A pair of angular contact bearings, 22 mm outside, holds the top of a vertical ball screw. This part keeps their outer rings down in the bearing block. The upper ring stands 0.3 mm proud of the block's top face. That face is 42 mm wide and runs from 15 mm in front of the screw's axis to 17.5 mm behind it, with four M3 threads on a 21 mm square about the axis.

A spacer 13.5 mm in diameter turns with the screw and passes up through the part. On it, 4 mm above the ring, sits a turning lock nut, 18.5 mm over its corners. The screw can push the rings upward with 500 N. Dry, indoors. We build 600 units a year with one in each.

A flat plate does this, so it is laser-cut from 3 mm S235, tumbled and zinc-plated. Nothing on it needs machining.

The 18 mm hole covers 2 mm of the outer ring all round and clears the turning spacer by 2.25 mm. At 3 mm thick the plate stays 1 mm below the lock nut. The ring stands 0.3 mm proud, so the plate bears on it before it can touch the block, and the screws clamp the bearings.

At 500 N each M3 screw carries 125 N beyond its preload. The outline is a 30 mm square with 3 mm corners. It ends level with the block's front edge and leaves 2.8 mm of steel outside each 3.4 mm screw hole.

The part in CadQuery (millimetres):

```python
"""Bearing retainer."""

import cadquery as cq

CLEARANCE = {3: 3.4, 4: 4.5, 5: 5.5, 6: 6.6}
RETAINER_W = 30
RETAINER_T = 3
RETAINER_HOLE = 18
RETAINER_PITCH = 21

retainer = (
    cq.Workplane("XY")
    .rect(RETAINER_W, RETAINER_W)
    .extrude(RETAINER_T)
    .edges("|Z")
    .fillet(3)
    .faces(">Z")
    .workplane(origin=(0, 0, RETAINER_T))
    .hole(RETAINER_HOLE)
    .faces(">Z")
    .workplane(origin=(0, 0, RETAINER_T))
    .rarray(RETAINER_PITCH, RETAINER_PITCH, 2, 2)
    .hole(CLEARANCE[3])
)

result = retainer
```
